Two tapered roller bearings in a screw jack are preloaded when the upper housing is bolted down on the gear case. This part fills the gap left between the two faces, nominally 0.38 mm, so that tightening the screws gives the right preload. Measured from the common axis, the housing's flange is 180 mm in diameter with 0.5 mm edge chamfers. Its centring spigot, 125.95 mm in diameter, passes through the part into a 126 mm bore whose mouth is chamfered to 128 mm. Six M12 screws on a 160 mm circle also pass through. The part is only clamped, but a pull of 147 kN tries to open the joint. It sits in grease inside and workshop air outside; 300 are needed a year.

The gap has to be filled evenly all round, or the flange would bend between its screws and tilt the bearing. Separate washers would do just that, so I make closed rings, all of one outline, laser cut from shim steel. A flat outline needs no tool at this number.

One thickness will not suit every jack, though. Each bearing may be up to 0.2 mm wider than its nominal size, so the gap can grow by 0.4 mm, more than its whole nominal height, before the machined parts add their share. A single ring of 0.38 mm would then let the screws crush the bearings together. So the rings come as a set, 0.05, 0.08, 0.1, 0.2 and 0.5 mm thick, stacked on each jack to the gap measured with the housing resting on the bearings, less the travel that gives the preload. That travel is only a few hundredths of a millimetre, too fine for steps of 0.05 mm; with one or two of the 0.08 mm rings in the stack, the steps are 0.02 mm at most. The model below shows the stack for the nominal gap, 0.2 + 0.1 + 0.08 = 0.38 mm, as one body.

The outside is 179 mm, which ends where the flange's chamfer begins. The bore is 128 mm, level with the mouth of the chamfered bore: the ring covers the whole flat land and stays about 1 mm clear of the spigot, which does the centring. The six holes are 13 mm, half a millimetre clear of each screw all round, so the ring drops on without being forced and cannot buckle.

The part in CadQuery (millimetres):

```python
"""Housing shim."""

import cadquery as cq

SHIM_STACK = (0.2, 0.1, 0.08)  # for the nominal gap; each jack gets its own, from rings of 0.05, 0.08, 0.1, 0.2 and 0.5
SHIM = sum(SHIM_STACK)
EDGE = 1  # lead-in chamfers
FLANGE_D = 180
SPIGOT_D = 126
BOLT_CIRCLE = 160
BOLTS = 6
SHIM_D, SHIM_BORE, SHIM_HOLE = FLANGE_D - EDGE, SPIGOT_D + 2 * EDGE, 13

result = (
    cq.Workplane("XY")
    .circle(SHIM_D / 2)
    .circle(SHIM_BORE / 2)
    .polarArray(BOLT_CIRCLE / 2, 0, 360, BOLTS)
    .circle(SHIM_HOLE / 2)
    .extrude(SHIM)
)
```
